- Hangs a forward camera under the nose of a drone, with places for a radar that may follow.
- Datum: the flat underside of a plastic tray; heights are measured down from it.
- Tray: two M4 screws, 44 mm apart across the machine.
- Camera: 60 g, held by two M3 screws, 24 mm apart, 62 mm down. Its seat is upright and 22 to 24 mm ahead of the tray's screws. The camera sits behind the plate there, its weight centred about 88 mm down; from 77 mm down its housing comes forward under the plate.
- Radar: four M4 screws, 62 mm apart across and 47 mm in height, the upper pair 17 mm down, on the same upright face.
- The picture must not shake with the rotors. They have two blades each and turn at about 1,100 rpm with an empty tank, 1,550 rpm in a loaded hover and 2,300 rpm at full thrust.
- Rain, dust, washing.
- 1,000 a year.

A foot under the tray, an upright plate and a cheek on each side of the camera are flat faces at right angles, so this is one sheet with three bends. I take 5052-H32, 2 mm thick, which bends to a 2 mm inside radius without cracking and resists the wet. It is laser cut, bent, drilled for the radar and anodised, and 1,000 a year needs no press tool.

The foot is 58 mm wide and 37 mm deep, with two 4.5 mm holes. The plate reaches 76 mm below the tray. Keeping the foot's full width through the bend makes it stiffer where the weight below would make it nod.

Screwed straight to a plain 58 mm plate, the camera would shake. One newton at its middle bends such a foot and plate by (88² x 20 + (88³ - 34³) / 3) / (70,000 x 38.7) = 0.14 mm, so with 60 g the bracket nods at about 55 Hz, even on a rigid tray. The blades beat at 52 Hz in a loaded hover, and at 37 to 77 Hz over their range. So the camera has a cradle of its own, and the bracket two cheeks, 76 mm apart inside. Four hollow silicone dampers, 10 mm long and of about 0.1 N/mm in every direction, hold the cradle between the cheeks. Their necks snap into 6 mm holes. There are two on each side, one 13 mm above the weight centre of camera and cradle and one as far below. Dampers on the upright plate would all be above that centre, and the camera would nod on them.

The cradle is a separate piece, which I ask of the camera's designer: a U of 2 mm stainless steel, 56 mm wide outside and about 80 g, with 3.4 mm holes for the camera's screws. Its sides, about 38 mm deep and 54 mm high, are cut so that camera and cradle balance 88 mm below the tray and 8 mm ahead of its screws. Held there, some 140 g sways at 8.5 Hz. The dampers stand 33 mm from the middle and the mass on average 24 mm, so it turns at 8.5 x 33 / 24 = 12 Hz at most. Both are below the rotors' slowest 18 turns a second. An aluminium cradle would turn at about 17 Hz, too near them. The dampers sag by 1.37 / 0.4 = 3.4 mm, so their holes in the cheeks lie 3 mm higher than those in the cradle.

The upright plate stands ahead of the camera's seat by the cradle's 2 mm and 5 mm of play, so the camera keeps its place. Its lead leaves sideways in a slack loop, through a slot in the cradle and a notch in the cheek, both open to the rear. A loose cable tie on each side, through slot and notch and round their front edges, keeps the camera from falling if the dampers tear.

The radar's holes are 62 mm apart, wider than the foot. The cheeks need a wider plate anyway: it measures 80 mm over them, and takes the four 4.5 mm holes. These end less than 3 mm from the cheeks' bends, which would pull them oval, so they are drilled after bending. The radar sits on its front, clear of the moving cradle. Its screws come from behind, with button heads, which clear the cradle too.

The model, in CadQuery:

```python
"""Camera bracket. z is up, with the tray's underside at z = 16; forward is -y."""

import cadquery as cq

TRAY_FLOOR = 16
CAMERA_BOLTS, CAMERA_Y, BRACKET_T = [(-22, -150), (22, -150)], -177, 2
CHEEK_X, DAMPERS = 36, [(-158, -56), (-158, -82)]  # where the cheeks' bends begin; y and z of the dampers' holes
RADAR_BOLTS = [(x, y) for x in (-31, 31) for y in (-13, -60)]

foot = (
    cq.Workplane("XY", origin=(0, 0, TRAY_FLOOR - BRACKET_T))
    .moveTo(0, CAMERA_Y + 37 / 2)
    .rect(58, 37)
    .pushPoints(CAMERA_BOLTS)
    .circle(2.25)
    .extrude(BRACKET_T)
)
foot_bend = (
    cq.Workplane("XZ", origin=(0, CAMERA_Y, TRAY_FLOOR - 2 * BRACKET_T))
    .moveTo(0, 1.5 * BRACKET_T)
    .rect(58, BRACKET_T)
    .revolve(90, (0, 0, 0), (1, 0, 0))
)

# The four holes take an obstacle radar, which this kit lacks.
camera_plate = (
    cq.Workplane("XZ", origin=(0, CAMERA_Y - 2 * BRACKET_T, TRAY_FLOOR - 2 * BRACKET_T))
    .polyline([(-29, 0), (29, 0), (29, -6), (CHEEK_X, -6), (CHEEK_X, -72), (-CHEEK_X, -72), (-CHEEK_X, -6), (-29, -6)])
    .close()
    .pushPoints(RADAR_BOLTS)
    .circle(2.25)
    .extrude(-BRACKET_T)
)

# The cheeks are bent back from the plate's right and left edges
cheek_bend = (
    cq.Workplane("YZ", origin=(CHEEK_X, CAMERA_Y, 0))
    .moveTo(-1.5 * BRACKET_T, -27)
    .rect(BRACKET_T, 66)
    .revolve(90, (0, 0, 0), (0, 1, 0))
)

# In y and z. The camera's lead leaves through the notch between the dampers.
cheek_plane = cq.Workplane("YZ", origin=(CHEEK_X + BRACKET_T, 0, 0))
notch = (
    cheek_plane.moveTo(-146.5, -69)
    .rect(33, 12)
    .extrude(BRACKET_T)
    .edges("|X")
    .fillet(4)
)
cheek = (
    cheek_plane.polyline([(CAMERA_Y, 6), (-167, 6), (-148, -40), (-148, -90), (CAMERA_Y, -90)])
    .close()
    .pushPoints(DAMPERS)
    .circle(3)
    .extrude(BRACKET_T)
    .cut(notch)
    .union(cheek_bend)
)

result = (
    foot.union(foot_bend)
    .union(camera_plate)
    .union(cheek)
    .union(cheek.mirror("YZ"))
)
```
